- Two of these hang each lift motor of a drone under its boom tube, 46 mm apart along the tube. Eight an aircraft, 320 a year.
- Datum: the tube's axis. The tube is carbon, 20 mm outside, and must not be drilled here.
- The motor's 3 mm carrier plate lies flat against the mount, 13 mm below the axis. At each mount it has 3.4 mm holes at 22.5 mm either side of the axis, and on one side a 6.2 mm hole at 14.5 mm, which clears a screw's head.
- Full thrust is 80 N upward for the pair. Motor torque, up to 2.2 N·m about the vertical, adds 48 N sideways on each mount.
- The mount is already inside a closed boom shell when the tube is pushed through it. Tools reach it only from below.
- Vibration at rotor speed, up to 8,600 rpm. 0 to 40 °C, some damp.

With no holes allowed in the tube, the mount has to be a clamp that opens for the tube and closes from below. I mill it in 6061, which holds a true bore and takes threads. An extruded profile would suit the shape, but 320 slices of 7 mm are only 2.2 m a year, too little for a die.

The bore is 20.1 mm, with lead-ins on both faces for the tube. A 3 mm slit on one side ends in a lug. One M3 screw enters from below, 14.5 mm from the axis, and threads into the 6 mm above the slit.

The foot is 52 mm wide and 6 mm thick, and carries two M3 threads at ±22.5 mm. Thrust puts 20 N on each, and the 48 N sideways, 13 mm below the axis, up to 14 N more. The foot's thinnest metal is the 2.95 mm under the bore. Even with the full 22.5 mm as lever, 34 N gives 765 N·mm over 10.2 mm³, or 75 MPa. The ring is only 2.45 mm thick and passes the 48 N to the tube: even with the full 13 mm as lever, 624 N·mm over 7.0 mm³ is 89 MPa. 6061-T6 yields at 240 MPa. So strength does not set the thickness. 7 mm leaves 2 mm of metal either side of an M3 thread.

The part in FreeCAD (millimetres):

```python
"""Motor mount. A slit clamp on the boom tube, two to a motor

z runs along the tube's axis and y up; MOUNT_Y and PINCH_Y are measured along x.
"""

import math

import FreeCAD as App
import Part
from FreeCAD import Vector

BOOM_TUBE = (20, 17)
TUBE_FIT = 0.1  # sliding fit on the tube, on the diameter, until the clamp is closed
PLATE_TOP = -13
MOUNT_Y = 22.5
MOUNT_WIDTH = 52
MOUNT_THICK = 7
MOUNT_FOOT = 6
PINCH_Y, PINCH_LUG, PINCH_SLIT = 14.5, (18.5, 7.5), 3  # the mount's clamp
CLEAR = {2: 2.4, 3: 3.4, 4: 4.5, 5: 5.5, 6: 6.6}  # clearance holes
LEAD_IN = 0.4
ALONG_Y = Vector(0, 1, 0)


def barrel(d, x, start, end):
    return Part.makeCylinder(d / 2, end - start, Vector(x, start, 0), ALONG_Y)


def funnel(d, z, way, depth=LEAD_IN):
    """The lead-in of a bore whose mouth lies at z and looks along way."""
    radii = (d / 2 - depth, d / 2 + 2 * depth)[::way]
    middle = z - way * depth / 2
    return Part.makeCone(*radii, 3 * depth, Vector(0, 0, middle - 1.5 * depth))


def fillet_arc(centre, start, end):
    radius = (start - centre).Length
    middle = centre + ((start + end) * 0.5 - centre).normalize() * radius
    return Part.Arc(start, middle, end).toShape()


def motor_mount_outline():
    radius, foot = -PLATE_TOP - 0.5, PLATE_TOP + MOUNT_FOOT
    half = MOUNT_WIDTH / 2
    lug_x, lug_y = PINCH_LUG
    fillet = 4.5
    reach = radius + fillet

    # fillet centres: tube ring to foot, lug to foot, tube ring to lug
    left = Vector(-math.sqrt(reach**2 - (foot + fillet)**2), foot + fillet, 0)
    right = Vector(lug_x + fillet, foot + fillet, 0)
    top = Vector(math.sqrt(reach**2 - (lug_y + fillet)**2), lug_y + fillet, 0)

    left_foot = Vector(left.x, foot, 0)
    left_ring = left * (radius / reach)
    right_foot = Vector(right.x, foot, 0)
    right_lug = Vector(lug_x, right.y, 0)
    top_lug = Vector(top.x, lug_y, 0)
    top_ring = top * (radius / reach)

    base = Part.makePolygon([
        left_foot,
        Vector(-half, foot, 0),
        Vector(-half, PLATE_TOP, 0),
        Vector(half, PLATE_TOP, 0),
        Vector(half, foot, 0),
        right_foot,
    ])
    lug = Part.makePolygon([right_lug, Vector(lug_x, lug_y, 0), top_lug])
    edges = base.Edges + [fillet_arc(right, right_foot, right_lug)] + lug.Edges + [
        fillet_arc(top, top_lug, top_ring),
        Part.Arc(top_ring, Vector(0, radius, 0), left_ring).toShape(),
        fillet_arc(left, left_ring, left_foot),
    ]
    return Part.Face(Part.Wire(edges))


outline = motor_mount_outline().translated(Vector(0, 0, -MOUNT_THICK / 2))
mount = outline.extrude(Vector(0, 0, MOUNT_THICK))

bore = BOOM_TUBE[0] + TUBE_FIT
mount = mount.cut(Part.makeCylinder(bore / 2, 2 * MOUNT_THICK, Vector(0, 0, -MOUNT_THICK)))
for side in (-1, 1):
    mount = mount.cut(funnel(bore, side * MOUNT_THICK / 2, side))

slit = Part.makeBox(MOUNT_WIDTH, PINCH_SLIT, 2 * MOUNT_THICK,
                    Vector(0, -PINCH_SLIT / 2, -MOUNT_THICK))
mount = mount.cut(slit)

for x in (-MOUNT_Y, MOUNT_Y):
    mount = mount.cut(barrel(3, x, PLATE_TOP, 0))  # M3
mount = mount.cut(barrel(CLEAR[3], PINCH_Y, PLATE_TOP, 0))
mount = mount.cut(barrel(3, PINCH_Y, 0, PINCH_LUG[1] + 1))  # M3

result = mount.removeSplitter()
Part.show(result)
```
